Each ankle of a toy robot ends, on both sides of the leg, in a plain round face that needs a finishing cover. The two legs have four such faces.

- The face is flat and 27 mm across. On its centre, the ankle axis, stands a disc 6.6 mm across and 1 mm high.
- Two holes of 3.2 mm go through the wall, 7 mm ahead of and behind the centre.
- The inner faces also have a screw well about 5.4 mm wide, 10.2 mm above the centre, which the cover must hide.
- The cover may stand out 6 mm at most.
- It carries no load but must not be picked off by a child.
- One part should serve all four places: 400,000 a year.

One part for four places means a round cap with two equal pegs on a line through its centre: it fits left or right, inside or outside. It is moulded in grey ABS and glued to the leg, so there is nothing to unscrew or pick at.

The cap is 3.6 mm high and nearly the full 27 mm across, so it covers the screw well out to its far edge, 12.9 mm from the centre. Only an outer ring about 3 mm wide touches the face. Inside it the underside is relieved by 1.3 mm, which clears the 1 mm disc and keeps the moulding thin enough not to sink, except over the pegs.

The pegs are 3 mm across with a lead-in and reach 2.6 mm into the 3.2 mm holes. The loose fit leaves room for glue. A shallow ring groove and a raised centre are moulded into the outer face as decoration. The groove runs over the pegs, where the wall is only 1.4 mm thick in front of 3 mm of solid peg: a slight sink mark is likely there, and falls mostly within the groove.

The part in FreeCAD (millimetres):

```python
"""Ankle cap."""

import math

import FreeCAD as App
import Part
from FreeCAD import Vector

PIN_DRAFT = 0.7
PEG_D = 3.0
CHEEK_D = 27
CAP_H = 3.6
CAP_PEG_U = 7


def tan(angle):
    return math.tan(math.radians(angle))


def turned(profile):
    """The (r, z) profile revolved about Z."""
    points = [Vector(r, 0, z) for r, z in profile]
    face = Part.Face(Part.makePolygon(points + points[:1]))
    solid = face.revolve(Vector(0, 0, 0), Vector(0, 0, 1), 360)
    if solid.Volume < 0:
        solid.reverse()
    return solid


def peg(place, h0, h1, d=PEG_D, length=4):
    """A peg with a lead-in at its lower end, d across at its root."""
    r0, r1 = (d / 2 + (h - h0 - length) * tan(PIN_DRAFT) for h in (h0, h1))
    return turned([(0, h0), (r0 - 0.3, h0), (r0, h0 + 0.3), (r1, h1), (0, h1)]).translated(Vector(*place))


r = CHEEK_D / 2
cap = turned([(0, CAP_H), (5.4, CAP_H), (6.4, CAP_H - 0.9), (7.4, CAP_H - 0.9), (8, CAP_H - 0.3), (9.6, CAP_H - 0.3), (r - 0.2, 0.9), (r - 0.1, 0), (r - 3, 0),
              (9, 1.3), (0, 1.3)])
cap = cap.multiFuse([peg((u, 0, 0), -2.6, 2) for u in (-CAP_PEG_U, CAP_PEG_U)])

result = cap
Part.show(result)
```
